- Purpose: guards a drone's speed controller, taped under a flat arm, against grass and knocks.
- Datum: the arm's underside is z 0, with z away from it. x runs from the inner pair of screws toward the motor.
- Screws: M1.6, coming through the arm, at (0, +/-8.2) and (38.7, +/-5.8). They reach 2.5 mm past the arm.
- Board: its far face is at z 1.3, and it spans x -1.6 to 35.8. It is 9.8 mm wide up to x 2.9, then 12.8, and 14.6 between x 8.7 and 18.5; 45 degree slopes lead into this widest part from x 7.8 and out of it to x 19.4. Parts stand up to 2.5 mm high between x 9 and 29, and 1.8 mm elsewhere.
- Wires: three enter at the inner end in a band 7 mm wide, and three leave at the outer end in the same width. A thin pair leaves sideways at x 27.7, on one side for left arms and on the other for right arms.
- The board sheds its heat into the arm.
- 6,000 a year.

With the heat going into the arm, the cover only has to be a light, stiff shell. It is moulded in glass-filled nylon with 1 mm walls, open toward the arm, and has no undercuts, so the mould needs no slides.

The height follows the parts: 4.2 mm over the ends and a 5 mm hump from x 7 to 30.7. The hump is also wider, 19.2 tapering to 16 mm, to take the board's wings. Left sharp, the two inside corners at x 8, y +/-6.6 would cut about 0.05 mm into the slopes of those wings, so each has a 0.5 mm chamfer, which leaves 0.3 mm of clearance. Outer walls lean by 3 degrees so that the mould's faces shut without rubbing. Inside, the walls of the end rooms, mouths and side notches are 3.2 to 3.9 mm deep and would drag on the core if they stood upright, so they have 0.5 degrees of draft, opening toward the arm. This takes less than 0.1 mm off the mouths' width at the roof, and the 7 mm bands of wires still pass.

Four round ears, 5.8 mm across, have 2.6 mm holes for threaded inserts, since M1.6 threads cut in plastic wouldn't last through repeated repairs. Both ends have 7.2 mm mouths for the wires. The notch for the thin pair is cut in both sides, so one cover fits left and right. Shallow ribs, 0.5 mm high, run over the end tabs.

CAD program (CadQuery, mm):

```python
"""Front cover."""

import math
import cadquery as cq

SHUT_DRAFT = 3
CORE_DRAFT = 0.5  # on the inside walls, opening toward the arm
CORNER_CUT = 0.5  # chamfer that clears the slopes of the board's wings
MOULD_GAP = 0.1
INSERT_M16 = 2.6
FRONT = dict(span=38.7)
EAR_IN, EAR_OUT, EAR_R, TAB_W, TAB_H, ESC_WALL = 8.2, 5.8, 2.9, 15.4, 4.2, 1
HUMP_FROM, HUMP_BACK, HUMP_W, HUMP_H, RIB_PITCH = 7, 8, (19.2, 16), 5, 2
BAR_NOTCH_BACK = 11
ESC_MOUTH = 7.2
TONGUE_ROOM = 10.4


def ears(span):
    return [(0, EAR_IN), (0, -EAR_IN), (span, EAR_OUT), (span, -EAR_OUT)]


def cover_skin(span):
    """The outside of a controller cover, open side down on z = 0."""
    side, end = TAB_W / 2, EAR_OUT + 0.2
    meet = span - math.sqrt(EAR_R**2 - (side - end) ** 2)  # where the far ears leave the sides
    tabs = (
        cq.Workplane("XY")
        .moveTo(EAR_R, -side)
        .lineTo(meet, -side)
        .threePointArc((span, -end - EAR_R), (span + EAR_R, -end))
        .lineTo(span + EAR_R, end)
        .threePointArc((span, end + EAR_R), (meet, side))
        .lineTo(EAR_R, side)
        .lineTo(EAR_R, EAR_IN)
        .threePointArc((0, EAR_IN + EAR_R), (-EAR_R, EAR_IN))
        .lineTo(-EAR_R, -EAR_IN)
        .threePointArc((0, -EAR_IN - EAR_R), (EAR_R, -EAR_IN))
        .close()
        .extrude(TAB_H, taper=SHUT_DRAFT)
    )
    hump = (
        cq.Workplane("XY")
        .polyline([(HUMP_FROM, -HUMP_W[0] / 2), (span - HUMP_BACK, -HUMP_W[1] / 2), (span - HUMP_BACK, HUMP_W[1] / 2), (HUMP_FROM, HUMP_W[0] / 2)])
        .close()
        .extrude(HUMP_H, taper=SHUT_DRAFT)
    )
    return tabs.union(hump)


span = FRONT["span"]

part = cover_skin(span)
for x, length in ((HUMP_FROM / 2 - 0.9, HUMP_FROM + 2.4), (span - HUMP_BACK + 1.8, 4.4)):
    ribs = (
        cq.Workplane("XY", origin=(x, 0, TAB_H))
        .rarray(1, RIB_PITCH, 1, 6)
        .rect(length, RIB_PITCH / 2)
        .extrude(0.5)
    )
    part = part.union(ribs)

near, far, room_w = HUMP_FROM + ESC_WALL, span - HUMP_BACK - ESC_WALL, TAB_W - 2 * ESC_WALL - 0.2
for x, length, width in ((span / 2, span - 2 * EAR_R + 0.6, room_w), (span / 2, span + 4 * EAR_R, ESC_MOUTH),
                         (EAR_R, 2 * (2 * EAR_R - ESC_WALL - MOULD_GAP), TONGUE_ROOM)):
    part = part.cut(
        cq.Workplane("XY", origin=(x, 0, 0)).rect(length, width).extrude(TAB_H - ESC_WALL, taper=CORE_DRAFT)
    )

# its slanting sides chamfer the corners between the end room and the hump; its ends lie in the open
(x0, y0), (x1, y1) = [(near + t, room_w / 2 + CORNER_CUT + t) for t in (-1.5, 1)]
part = part.cut(
    cq.Workplane("XY")
    .polyline([(x0, -y0), (x1, -y1), (x1, y1), (x0, y0)])
    .close()
    .extrude(TAB_H - ESC_WALL, taper=CORE_DRAFT)
)
part = part.cut(
    cq.Workplane("XY")
    .polyline([(near, ESC_WALL - HUMP_W[0] / 2), (far, ESC_WALL - HUMP_W[1] / 2), (far, HUMP_W[1] / 2 - ESC_WALL), (near, HUMP_W[0] / 2 - ESC_WALL)])
    .close()
    .extrude(HUMP_H - ESC_WALL, taper=SHUT_DRAFT)
)
part = part.cut(
    cq.Workplane("XY", origin=(span - BAR_NOTCH_BACK, 0, 0))
    .rect(2.4, 2 * HUMP_W[0])  # way for the thin pair, on either side
    .extrude(HUMP_H - ESC_WALL - 0.1, taper=CORE_DRAFT)
)
part = part.cut(cq.Workplane("XY").pushPoints(ears(span)).circle(INSERT_M16 / 2).extrude(TAB_H))

result = part
```
